- Closes the front equipment bay in the back of a drone's body, and continues the body's double-curved surface, which is supplied.
- Datum: x from the centreline, y aft.
- Opening: corners at (0, -645), (±230, -529) and (±230, -215), radius 35 mm. A ledge 17 mm wide runs round inside it, 0.56 mm below the outer surface.
- The ledge holds M3 self-locking nuts at (±35, -618), (±88, -591), (±141, -565), (±194, -538), (±221.5, -460), (±221.5, -290) and (±130, -223.5).
- A parachute, 140 mm wide, must leave upward between y = -433 and -243. Its own lid is 160 mm wide, runs from y = -445 to -216.5 and rests on this part.
- The parachute's four webbing legs run aft over the ledge within x = ±28. They stay rigged when the bay is opened.
- Load: 750 Pa of suction. Outdoors, -20 to 50 °C.
- 60 a year.

The cover must match a double curve, weigh little and come off past webbing that stays in place. I press it from 0.46 mm 5052-H32 sheet. That leaves 0.1 mm over the ledge for a dry gasket tape and keeps the outside flush. It is anodised, and painted outside.

The edge stands 1.2 mm inside the opening all round. The parachute's way out is a notch 148 mm wide from y = -439, so the lid laps it by 6 mm at the front and sides. The notch's front corners have a radius of 12 mm, which clears the parachute's square corners by 2 mm and still leaves the lid a lap of 3 mm there. A radius of 19 mm would keep the full lap round the corners, but reach 0.85 mm into the parachute's way, where the sheet's edge can catch it. The notch is open at the aft edge. A closed hole would trap the four legs, and they would have to be undone each time the bay is opened.

The notch leaves two tails, and each has its own screw at x = ±130. Hatch and lid together cover about 0.17 m², so suction pulls with some 128 N, under 10 N a screw. The 14 holes are 3.6 mm, which lets the M3 screws find their nuts on a pressed part.

The part in CadQuery (millimetres):

```python
"""Front hatch. The parachute's notch is open aft, so that the hatch lifts off with the lid and leaves the bridle rigged."""

import math
import cadquery as cq

SEAM = 0.3  # half the gap between two panels
NOSE_Y, TAIL_Y, KINK_Y = -700, 290, 272
ROOT_X = 370  # the wings part from the body here
SWEEP = 26.7
WING_HALF, BACK_HALF = 0.065, 0.122  # half thicknesses, in chords
CAMBER, CAMBER_SPAN = 0.015, (0.04, 0.78)  # reflexed mean line
SHOULDER = (226, 330)  # where the back blends into the wing
BODY_STATIONS = [(ROOT_X - SEAM) * k / 28 for k in range(29)]
BODY_SKIN = 0.46
BUTT = 0.08  # half the adhesive between the edges of an upper and a lower skin
HATCH_X = 230
HATCH_SETBACK = 55
HATCH_R = 35
FRONT_HATCH_END = -215
RIM_IN = 17
HATCH_SCREW_X = HATCH_X - RIM_IN / 2
LID_WIDTH = 160
LID_ENDS = (-445, FRONT_HATCH_END - 1.5)
LID_LAP = 6
NOTCH_R = 12  # of the notch's front corners, clear of the parachute's square ones


def blend(x, start, end):
    """Falls smoothly from 1 at start to 0 at end."""
    t = min(max((x - start) / (end - start), 0), 1)
    return 1 - t * t * (3 - 2 * t)


def leading(x):
    return NOSE_Y + x * math.tan(math.radians(SWEEP))


def trailing(x):
    return TAIL_Y + (KINK_Y - TAIL_Y) * x / ROOT_X


def chord_y(x, share):
    return leading(x) + share * (trailing(x) - leading(x))


def thickness(u):
    """The four-digit NACA thickness form, 1 at its fullest; u is the root of the share of the chord."""
    s = u * u
    return (0.2969 * u - 0.126 * s - 0.3516 * s ** 2 + 0.2843 * s ** 3 - 0.1036 * s ** 4) / 0.1


def outer_point(x, u):
    s = u * u
    q = min(max((s - CAMBER_SPAN[0]) / (CAMBER_SPAN[1] - CAMBER_SPAN[0]), 0), 1)
    z = WING_HALF * thickness(u) + CAMBER * (q / 0.4) ** 2 * ((1 - q) / 0.6) ** 3
    z += blend(x, *SHOULDER) * (BACK_HALF * thickness(u) - z)
    return x, chord_y(x, s), z * (trailing(x) - leading(x))


def normal(x, u, step=1e-4):
    here = outer_point(x, u)
    a = [q - p for p, q in zip(here, outer_point(x + step, u))]
    b = [q - p for p, q in zip(outer_point(x, u - step), outer_point(x, u + step))]
    n = (a[1] * b[2] - a[2] * b[1], -a[0] * b[2], a[0] * b[1])
    return [v / math.hypot(*n) for v in n]


def skin_point(x, u, depth):
    """The point of station x that lies depth under the outer surface."""
    (_, y, z), (nx, ny, nz) = outer_point(x, u), normal(x, u)
    return x, y - depth * ny / (1 - nx * nx), z - depth * nz / (1 - nx * nx)


def root_of(rising, low, high):
    for _ in range(32):
        middle = (low + high) / 2
        low, high = (middle, high) if rising(middle) < 0 else (low, middle)
    return low


def profile(x, depth, start=0.0, count=28, edge=0.0):
    """The upper side of the section, from start to where it comes within edge of the chord plane again."""
    end = root_of(lambda u: edge - skin_point(x, u, depth)[2], 0.6, 1.03)
    points = [skin_point(x, start + (end - start) * k / count, depth) for k in range(count + 1)]
    return points[:-1] + [(x, points[-1][1], edge)]


def root_at(x, y):
    return root_of(lambda u: skin_point(x, u, 0)[1] - y, 0, 1.03)


def height(x, y):
    return skin_point(x, root_at(x, y), 0)[2]


def seat(x, y):
    """A plane on the surface, whose z points outward."""
    nx, ny, nz = normal(abs(x), root_at(abs(x), y))
    nx = math.copysign(nx, nx * x)
    return cq.Plane((x, y, height(abs(x), y)), xDir=(nz, 0, -nx), normal=(nx, ny, nz))


def curve(points):
    return cq.Edge.makeSpline([cq.Vector(*p) for p in points], parameters=list(range(len(points))))


def line(start, end):
    return cq.Edge.makeLine(cq.Vector(*start), cq.Vector(*end))


def trimmed_edge(x, inner):
    """A sheet is trimmed upright where it meets its mate, so the trailing edge is twice this height."""
    return height(x, profile(x, inner, count=1, edge=BUTT)[-1][1])


def sheet_section(x, inner):
    def nose(depth):
        return root_of(lambda u: skin_point(x, u, depth)[2] - BUTT, 0, 0.1)

    over = profile(x, 0, nose(0), edge=trimmed_edge(x, inner))
    under = profile(x, inner, nose(inner), edge=BUTT)[::-1]
    return cq.Wire.assembleEdges([curve(over), line(over[-1], under[0]), curve(under), line(under[-1], over[0])])


def body_sheet(inner):
    """The centre body's upper surface as a sheet."""
    half = cq.Solid.makeLoft([sheet_section(x, inner) for x in BODY_STATIONS])
    return cq.Workplane(obj=half).mirror("YZ", union=True)


def hatch_corners(grow=0.0):
    """The corners of the front opening, grown all round."""
    x, nose = HATCH_X + grow, HATCH_SETBACK - grow / math.cos(math.radians(SWEEP))
    half = [(x, leading(x) + nose), (x, FRONT_HATCH_END + grow)]
    return [(0, NOSE_Y + nose)] + half + [(-u, v) for u, v in half[::-1]]


def hatch_block(grow=0.0):
    return cq.Workplane("XY").polyline(hatch_corners(grow)).close().extrude(150).edges("|Z").fillet(HATCH_R + grow)


def notch_block(inset, run_on):
    """The notch for the lid in the front hatch."""
    x, front, back = LID_WIDTH / 2 - inset, LID_ENDS[0] + inset, LID_ENDS[1] + run_on
    return (
        cq.Workplane("XY")
        .polyline([(-x, front), (x, front), (x, back), (-x, back)])
        .close()
        .extrude(150)
        .edges("|Z and <Y")
        .fillet(NOTCH_R)
    )


FRONT_HATCH_SCREWS = [(s * x, y) for s in (1, -1) for x, y in (
    *((x, leading(x) + HATCH_SETBACK + 9.5) for x in range(35, 195, 53)), (HATCH_SCREW_X, -460), (HATCH_SCREW_X, -290), (130, FRONT_HATCH_END - RIM_IN / 2))]


def drill(d, place):
    return cq.Workplane(place).workplane(offset=-6).circle(d / 2).extrude(12).val()


holes = cq.Compound.makeCompound([drill(3.6, seat(x, y)) for x, y in FRONT_HATCH_SCREWS])

result = (
    body_sheet(BODY_SKIN)
    .intersect(hatch_block(-4 * SEAM))
    .cut(notch_block(LID_LAP, 10))
    .cut(holes)
)
```
